- Job: closes a small gear motor's case and carries one end of its output shaft. 1,000,000 a year, for indoor use.
- Datum: output axis and seam; x toward the motor, heights up from the seam.
- Shaft: 5.4 mm journal from a shoulder at 6.7 to 10.7; 56 N radial, standing. Its 16.35 mm gear tops out at 8.0, with a recess about 11 mm across, down to 6.6, round the shaft.
- Fixed 2 mm pin at x 11.5, ending at 10.5; the gear on it reaches 8.2.
- Motor on the seam along x: front face at 25.6, nose 6.15 mm, can 20.1 round, 15.1 across flats.
- Other half: 1.8 × 2 mm pegs at (−8.5, ±8.5) and (23.9, ±9.2); threads for 2 × 14 screws at (23.2, ±6), heads 3.8 × 1.66.
- Bracket, flat on the outside: hole for a 4 mm stub at x 11.5; M3 screws at (20.5, ±8.75); 2.8 mm tab hole at (−13.6, 0).
- Motor strap: 1 mm thick, window 5.4 wide, caught at x 30.9, 4 N toward +x.

Bearing length is the problem here. A boss that stopped above the gear would leave about 1.65 mm of bearing and 6.3 MPa. This one reaches into the gear's recess and ends at 6.85, which gives 2.95 mm and 56 / (5.4 × 2.95) = 3.5 MPa.

The pin has the same trouble: its gear reaches 8.2 and the outer face is at 10.1. Its blind seat therefore runs on into the bracket's locating stub, 1.8 mm high.

The part is ABS, injection moulded with 1.2 mm walls round the gears and 0.6° of draft, and needs no slides. The strap's hook stands over a slit that lets the core form its barb.

The screw heads sink into recesses 4 mm wide and 1.8 deep, so the bracket lies flat. The peg sockets have crush ribs where they centre the pegs. Beyond them they run on as thinner holes that core the posts out.

CAD program (CadQuery, mm):

```python
"""Housing cover."""

from math import radians, sqrt, tan
import cadquery as cq

DRAFT = 0.6
WALL = 1.2
CASE_WIDTH = 22.4
BASE_DEPTH = 8.6
COVER_DEPTH = 10.1
NOSE_X = -CASE_WIDTH / 2
BULKHEAD_X = 25.6
NECK_END_X = 37
NECK_R = 11.25
NECK_FLAT = BASE_DEPTH
CORNER_R = 4.5
EDGE_R, ROOT_BLEND = 0.4, 0.3
TAB_LENGTH, TAB_WIDTH, TAB_HALF = 4.6, 5, 1.4
TAB_HOLE_X, TAB_HOLE_D = -13.6, 2.8
MOUNT_X, MOUNT_PITCH, MOUNT_D = 20.5, 17.5, 3.1  # TT gear motor bracket: two M3 screws, which pass at the least moulded size
MOUNT_BOSS_D = 5.4
STUB_D, STUB_HEIGHT = 4, 1.8  # locates the gearbox in its bracket
SCREW_X, SCREW_PITCH = 23.2, 12
SCREW_BOSS_D = 4.2
SCREW_CLEAR_D = 2.2
SCREW_RECESS_D, SCREW_RECESS_DEPTH = 4, 1.8  # the heads lie under the face that the bracket bears on
SCREW_PAD_D = 6
NOSE_PEG_X, NOSE_PEG_PITCH, REAR_PEG_X, REAR_PEG_PITCH = -8.5, 17, 23.9, 18.4
PEG_D = 1.8
PEG_LENGTH = 2
SOCKET_POST_D = 4
CORNER_HOLE_D = 1.4  # the rear pegs' sockets open through the cover
HOOK_X, HOOK_LENGTH, HOOK_WIDTH, HOOK_HEIGHT = 30.9, 2.2, 5, 2.3
BARB_REACH, BARB_THICK, HOOK_END_R = 0.7, 1.1, 0.9
SLIT_LENGTH, SLIT_WIDTH = 2, 5.6
NECK_RIB_PITCH, NECK_RIB_R, NECK_RIB_RAMP = 9, 0.25, 1.5
JOURNAL_PLAY = 0.14  # shaft ends in the housing
NECK_PLAY = 0.2  # motor can in the neck, where ribs take it up across the flats
SEAT_PLAY = 0.1  # motor nose, pin and pegs
LIGHT_PRESS = 0.02  # the ribs that centre pin, pegs and motor can
SEAT_RIBS, SEAT_RIB_R = 4, 0.12
END_PLAY = 0.1
SHAFT_END_PLAY = 0.15
LENGTH_ROOM = 0.4  # beyond the ends of the pin and the pegs
LEAD_IN = 0.3
CENTRES = 11.5
SECOND_TOP_Z = 8.2
OUTPUT_SHOULDER_Z = 6.7
PIN_BOSS_D, BEARING_BOSS_D = 4.4, 7.8
PIN_D, PIN_LENGTH, PIN_FOOT_Z = 2, 18, -7.5
SHAFT_D = 5.4
JOURNAL_PROUD = 0.6
SHAFT_DRAFT = 0.5
MOTOR_D = 20.1
MOTOR_FLATS = 15.1
MOTOR_NOSE_D = 6.15


def slope(angle):
    return tan(radians(angle))


def pair(x, pitch):
    return [(x, pitch / 2), (x, -pitch / 2)]


PEGS = pair(NOSE_PEG_X, NOSE_PEG_PITCH) + pair(REAR_PEG_X, REAR_PEG_PITCH)


def placed(body, points):
    """Copies of a body at points of the XY plane."""
    return cq.Workplane("XY").pushPoints(points).eachpoint(lambda loc: body.val().moved(loc))


def taper_pin(d, start, end, draft=DRAFT, flare=0):
    """A round boss or core pin on the Z axis: d across at start, thinner toward end. A flare at start blends a boss or leads into a hole."""
    way = 1 if end > start else -1
    root = [(d / 2 + flare, start), (d / 2, start + way * flare)] if flare else [(d / 2, start)]
    tip = (d / 2 - (abs(end - start) - flare) * slope(draft), end)
    return (
        cq.Workplane("XZ")
        .polyline([(0, start), *root, tip, (0, end)])
        .close()
        .revolve(360, (0, 0, 0), (0, 1, 0))
    )


def ribbed_seat(d, mouth, end, play=SEAT_PLAY, crush=LIGHT_PRESS, ribs=SEAT_RIBS):
    """The core of a seat for a pin of diameter d, with ribs along it that the lead-in ramps."""
    grooves = (
        cq.Workplane("XY", origin=(0, 0, mouth))
        .polarArray((d - crush) / 2 + SEAT_RIB_R, 0, 360, ribs)
        .circle(SEAT_RIB_R)
        .extrude(end - mouth)
    )
    return (
        cq.Workplane("XY", origin=(0, 0, mouth))
        .circle((d + play) / 2)
        .extrude(end - mouth)
        .cut(grooves)
        .union(taper_pin(d + play + 2 * LEAD_IN, mouth, mouth + 2 * LEAD_IN, 45))
    )


def journal(start, face_z, play, flare):
    """The round part of a shaft end, or with play its bearing, out through the housing's face; both have the same draft."""
    end = face_z + JOURNAL_PROUD
    return taper_pin(SHAFT_D + play + 2 * (end - start - flare) * slope(SHAFT_DRAFT), start, end, SHAFT_DRAFT, flare)


def flatted(x, d, flats):
    """A circle across the X axis at x, with two flats square to Z."""
    r, h = d / 2, flats / 2
    w = sqrt(r**2 - h**2)
    return (
        cq.Workplane("YZ", origin=(x, 0, 0))
        .moveTo(-w, -h)
        .lineTo(w, -h)
        .threePointArc((r, 0), (w, h))
        .lineTo(-w, h)
        .threePointArc((-r, 0), (-w, -h))
        .close()
    )


def case_plan(inset):
    return (
        cq.Sketch()
        .push([((NOSE_X + BULKHEAD_X) / 2, 0)])
        .rect(BULKHEAD_X - NOSE_X - 2 * inset, CASE_WIDTH - 2 * inset)
        .reset()
        .vertices("<X")
        .fillet(CORNER_R - inset)
        .reset()
    )


def housing_skin(depth):
    """Gear case, motor neck and nose tab as one solid."""
    neck = (
        cq.Workplane("XY")
        .moveTo((MOUNT_X + NECK_END_X) / 2, 0)
        .rect(NECK_END_X - MOUNT_X, CASE_WIDTH)
        .extrude(NECK_FLAT, taper=DRAFT)
        .intersect(cq.Workplane("YZ").circle(NECK_R).extrude(NECK_END_X + 1))
    )
    tab_plan = (
        cq.Sketch()
        .push([(NOSE_X - TAB_LENGTH + (TAB_LENGTH + WALL / 2) / 2, 0)])
        .rect(TAB_LENGTH + WALL / 2, TAB_WIDTH)
        .reset()
        .vertices("<X")
        .fillet(EDGE_R)
        .reset()
    )
    tab = cq.Workplane("XY").placeSketch(tab_plan).extrude(TAB_HALF, taper=DRAFT)
    return (
        cq.Workplane("XY")
        .placeSketch(case_plan(0))
        .extrude(depth, taper=DRAFT)
        .faces(">Z")
        .edges("not >X")
        .fillet(EDGE_R)
        .union(neck)
        .union(tab)
    )


def gear_room(depth, pin_boss_top, bearing_boss_top, nose_post_d, screw_recess):
    """The hollow of a half, less the bosses and posts that stand in it."""
    floor = depth - WALL
    room = (
        cq.Workplane("XY")
        .placeSketch(case_plan(WALL))
        .extrude(floor, taper=DRAFT)
        .faces(">Z")
        .edges()
        .fillet(EDGE_R)
    )
    posts = [(MOUNT_X, MOUNT_PITCH, MOUNT_BOSS_D), (SCREW_X, SCREW_PITCH, SCREW_BOSS_D), (REAR_PEG_X, REAR_PEG_PITCH, SOCKET_POST_D), (NOSE_PEG_X, NOSE_PEG_PITCH, nose_post_d)]
    for x, pitch, d in posts:
        room = room.cut(placed(taper_pin(d, depth, -1), pair(x, pitch)))
    if screw_recess:
        room = room.cut(placed(taper_pin(SCREW_PAD_D, depth, floor - screw_recess), pair(SCREW_X, SCREW_PITCH)))
    return (
        room
        .cut(taper_pin(BEARING_BOSS_D, floor, bearing_boss_top, flare=ROOT_BLEND))
        .cut(taper_pin(PIN_BOSS_D, floor, pin_boss_top, flare=ROOT_BLEND).translate((CENTRES, 0, 0)))
    )


def motor_cradle():
    """Seat for the 130 motor: its nose in the bulkhead, its can in the neck, on two ramped ribs that hold the pinion's depth in the crown gear."""
    flat = (MOTOR_FLATS + NECK_PLAY) / 2
    rib = (
        cq.Workplane("XY")
        .polyline([(BULKHEAD_X - WALL, 0), (NECK_END_X - LEAD_IN, 0), (NECK_END_X - LEAD_IN - NECK_RIB_RAMP, NECK_RIB_R), (BULKHEAD_X - WALL, NECK_RIB_R)])
        .close()
        .revolve(360, (0, 0, 0), (1, 0, 0))
        .translate((0, 0, (MOTOR_FLATS - LIGHT_PRESS) / 2 + NECK_RIB_R))
    )
    # The can's seat flares at the mouth
    mouth_length = LEAD_IN + 0.1
    growth = 2 * mouth_length * slope(30)
    mouth = cq.Solid.makeLoft([
        flatted(NECK_END_X - LEAD_IN, MOTOR_D + NECK_PLAY, 2 * flat).val(),
        flatted(NECK_END_X - LEAD_IN + mouth_length, MOTOR_D + NECK_PLAY + growth, 2 * flat + growth).val(),
    ])
    # Everything behind the drafted face of the bulkhead
    behind = (
        cq.Workplane("XZ")
        .polyline([
            (BULKHEAD_X + (-CASE_WIDTH - flat) * slope(DRAFT), -CASE_WIDTH),
            (NECK_END_X + 2, -CASE_WIDTH),
            (NECK_END_X + 2, CASE_WIDTH),
            (BULKHEAD_X + (CASE_WIDTH - flat) * slope(DRAFT), CASE_WIDTH),
        ])
        .close()
        .extrude(CASE_WIDTH, both=True)
    )
    nose = taper_pin(MOTOR_NOSE_D + SEAT_PLAY, BULKHEAD_X, BULKHEAD_X - WALL - 1, 0, LEAD_IN)
    return (
        flatted(0, MOTOR_D + NECK_PLAY, 2 * flat)
        .extrude(NECK_END_X + 1)
        .union(cq.Workplane(obj=mouth))
        .intersect(behind)
        .cut(placed(rib, pair(0, NECK_RIB_PITCH)))
        .union(nose.rotate((0, 0, 0), (0, 1, 0), 90))
    )


def strap_hook():
    """A barb toward the gearbox, a ramp behind it, and rounded ends."""
    top = NECK_FLAT + HOOK_HEIGHT
    ends = (
        cq.Workplane("YZ")
        .rect(HOOK_WIDTH, 2 * top)
        .extrude(NECK_END_X)
        .edges("|X")
        .fillet(HOOK_END_R)
    )
    return (
        cq.Workplane("XZ")
        .polyline([
            (HOOK_X, NECK_FLAT), (HOOK_X + HOOK_LENGTH, NECK_FLAT), (HOOK_X + HOOK_LENGTH, top - BARB_REACH), (HOOK_X + HOOK_LENGTH - BARB_REACH, top),
            (HOOK_X - BARB_REACH, top), (HOOK_X - BARB_REACH, top - BARB_THICK), (HOOK_X, top - BARB_THICK)])
        .close()
        .extrude(HOOK_WIDTH / 2, both=True)
        .edges("|Y")
        .edges(">>Z[-1] or >>Z[-2]")
        .fillet(BARB_REACH)
        .intersect(ends)
    )


def housing_half(depth, pin_boss_top, bearing_boss_top, nose_post_d, screw_recess=0):
    """What base and cover have in common."""
    half = (
        housing_skin(depth)
        .cut(gear_room(depth, pin_boss_top, bearing_boss_top, nose_post_d, screw_recess))
        .cut(motor_cradle())
    )
    # Bearing of the shaft end
    half = half.cut(journal(bearing_boss_top, depth, JOURNAL_PLAY, LEAD_IN))
    # Mounting holes
    half = half.cut(placed(taper_pin(MOUNT_D, depth, 0, -DRAFT), pair(MOUNT_X, MOUNT_PITCH)))
    half = half.cut(cq.Workplane("XY").moveTo(TAB_HOLE_X, 0).circle(TAB_HOLE_D / 2).extrude(TAB_HALF))
    # Strap hook, and the slit through which its barb is moulded
    slit = (
        cq.Workplane("XY")
        .moveTo(HOOK_X - SLIT_LENGTH / 2, 0)
        .rect(SLIT_LENGTH, SLIT_WIDTH)
        .extrude(NECK_FLAT)
    )
    return half.union(strap_hook()).cut(slit)


boss_top = SECOND_TOP_Z + END_PLAY
screw_seat = COVER_DEPTH - SCREW_RECESS_DEPTH
cover = housing_half(COVER_DEPTH, boss_top, OUTPUT_SHOULDER_Z + SHAFT_END_PLAY, SOCKET_POST_D, SCREW_RECESS_DEPTH)
# Locating stub; the pin's seat reaches into it
cover = (
    cover
    .union(taper_pin(STUB_D, COVER_DEPTH, COVER_DEPTH + STUB_HEIGHT).translate((CENTRES, 0, 0)))
    .faces(">Z")
    .edges()
    .fillet(EDGE_R)
    .cut(ribbed_seat(PIN_D, boss_top, PIN_FOOT_Z + PIN_LENGTH + LENGTH_ROOM).translate((CENTRES, 0, 0)))
)
# Ribbed where it centres the peg, and drafted beyond to core the post out
cover = (
    cover
    .cut(placed(ribbed_seat(PEG_D, 0, PEG_LENGTH + LENGTH_ROOM), PEGS))
    .cut(placed(taper_pin(PEG_D - SEAT_PLAY, PEG_LENGTH + LENGTH_ROOM, COVER_DEPTH - WALL), PEGS))
    .cut(placed(taper_pin(CORNER_HOLE_D, COVER_DEPTH - WALL, COVER_DEPTH, 0), pair(REAR_PEG_X, REAR_PEG_PITCH)))
    .cut(placed(taper_pin(SCREW_CLEAR_D, screw_seat, 0, -DRAFT), pair(SCREW_X, SCREW_PITCH)))
    .cut(placed(taper_pin(SCREW_RECESS_D, screw_seat, COVER_DEPTH, 0), pair(SCREW_X, SCREW_PITCH)))
)

result = cover
```
